Please design the beam that ties a cargo drone's two side beams together between its battery bays. Datum is the middle of its underside: x across the aircraft, z up.

- Side beams: inner faces at x = ±116, each with M6 bolts at z = 37 and 57.
- Bays: they fix the front and rear faces 26 mm apart. The battery sockets stand on the top at z = 66 and are screwed through from both faces with M4 at x = ±34, z = 21.
- Pack latches: they need openings 38 wide and 36 high, right through, centred at x = ±66, z = 31.
- Shelves underneath: M5 screws from below at x = ±30 and ±64. They bring 550 N, from the packs and a loaded winch.

It lives outdoors. We build 2,000 a year.

Everything on this beam except the latch openings and cross holes runs its full length, so I extrude it in 6061-T6 and saw it to 232 mm. The profile is a 26 by 66 mm box with 2.5 mm walls. Its floor is 6 mm, because the shelf screws need thread: 6 mm holds more than seven turns of M5.

Two round ports at z = 37 and 57 run along the profile, tied to both walls by webs. Only their ends are tapped M6, 16 mm deep, so no end plates are needed. The milled latch openings cut through the lower port, but leave 31 mm of it at each end, enough for thread and drill.

At an opening, floor and top share 275 N of shear. Each bends under about 138 N × 19 mm = 2.6 N m; the floor alone, with 156 mm³, would see 17 MPa. The openings have 7 mm corners. M4 clearance holes and the M5 threads are drilled in a jig, and the beam is powder-coated.

The beam drains at its ends. The side beams reach down only to z = 28, so the 22 mm between them and the floor stays open, and rain that blows in at the latch openings runs out along the floor.

The model, in build123d:

```python
"""Middle crossbeam. z is the aircraft's height: the beam's underside, the brief's datum, lies at z = 655."""

from collections import namedtuple
from functools import cache
from build123d import *

CUT = Mode.SUBTRACT
UP = (Align.CENTER, Align.CENTER, Align.MIN)
X, Y, Z = Vector(1, 0, 0), Vector(0, 1, 0), Vector(0, 0, 1)
PITCH = {3: 0.5, 4: 0.7, 5: 0.8, 6: 1.0, 8: 1.25, 10: 1.0}     # M10 is the fine thread
CLEAR = {2.9: 3.2, 3: 3.4, 3.5: 3.9, 4: 4.5, 4.2: 4.6, 5: 5.5, 6: 6.6, 8: 9}
BEAM_X = 143
BEAM_W = 54
BEAM_IN = BEAM_X - BEAM_W / 2
MID_D = 26
MID_BOTTOM = 655
MID_TOP = 721
MID_PORTS = (692, 712)
MID_WINDOW_X, MID_WINDOW_Z, MID_WINDOW = 66, 686, (38, 36, 7)
SHELF_SCREWS = (30, 64)
SOCKET_SCREW_X = 34
SOCKET_SCREW_Z = 676
Bore = namedtuple("Bore", "at along d depth tap thread ream sink", defaults=(0, 0, False, 0))


def tapped(at, along, size, thread, depth=None):
    """A metric tapped hole; without a depth it is blind, and drilled three pitches past its thread."""
    return Bore(Vector(at), Vector(along), round(size - PITCH[size], 1), depth or thread + 3 * PITCH[size], size, thread)


def plain(at, along, d, depth, ream=False, sink=0):
    return Bore(Vector(at), Vector(along), d, depth, ream=ream, sink=sink)


def drill(bores):
    """Cuts the holes of a table from the piece in hand."""
    for d, depth in sorted({(b.d, b.depth) for b in bores} | {(b.tap, b.thread) for b in bores if b.tap}):
        with Locations(*[Plane(b.at, z_dir=b.along) for b in bores if (d, depth) in ((b.d, b.depth), (b.tap, b.thread))]):
            Cylinder(d / 2, depth, align=UP, mode=CUT)
    for b in (b for b in bores if b.sink):
        with Locations(Plane(b.at, z_dir=b.along)):
            Cone(b.sink / 2, b.d / 2, (b.sink - b.d) / 2, align=UP, mode=CUT)


def block(plane, length, width, depth, radius=0, draft=0, mode=Mode.ADD):
    """A rectangle on the plane, drawn along its normal (against it, if depth is negative) with draft."""
    with BuildSketch(plane) as outline:
        RectangleRounded(length, width, radius) if radius else Rectangle(length, width)
    return extrude(outline.sketch, depth, taper=draft, mode=mode)


def across(x, y=0, z=0):
    """The plane that looks along +x, with y and z as its axes."""
    return Plane((x, y, z), x_dir=Y, z_dir=X)


def facing(y, x=0, z=0):
    """The plane that looks toward the nose, with x and z as its axes."""
    return Plane((x, y, z), x_dir=X, z_dir=-Y)


def port_threads(half, ports, thread=20):
    return [tapped((side * half, y, z), -X * side, 6, thread) for y, z in ports for side in (-1, 1)]


MID_FLOOR = 6
MID_HOLES = [*port_threads(BEAM_IN, [(0, z) for z in MID_PORTS], 16),
             *[tapped((side * x, 0, MID_BOTTOM), Z, 5, MID_FLOOR, MID_FLOOR) for side in (-1, 1) for x in SHELF_SCREWS],
             *[plain((side * SOCKET_SCREW_X, -MID_D / 2, SOCKET_SCREW_Z), Y, CLEAR[4], MID_D) for side in (-1, 1)]]


@cache
def mid_section():
    """y across, z as in the aircraft."""
    with BuildSketch() as section:
        with Locations((0, MID_BOTTOM)):
            RectangleRounded(MID_D, MID_TOP - MID_BOTTOM, 2, align=UP[1:])
        with Locations((0, MID_BOTTOM + MID_FLOOR)):
            RectangleRounded(MID_D - 5, MID_TOP - MID_BOTTOM - MID_FLOOR - 2.5, 1, align=UP[1:], mode=CUT)
        with Locations(*[(0, z) for z in MID_PORTS]):
            Rectangle(MID_D - 2, 2.5)
            Circle(5.2)
            Circle(2.5, mode=CUT)
    return section.sketch


with BuildPart() as beam:
    extrude(across(0) * mid_section(), BEAM_IN, both=True)
    for side in (-1, 1):
        block(facing(MID_D / 2, side * MID_WINDOW_X, MID_WINDOW_Z), *MID_WINDOW[:2], MID_D, MID_WINDOW[2], mode=CUT)
    drill(MID_HOLES)

result = beam.part
```
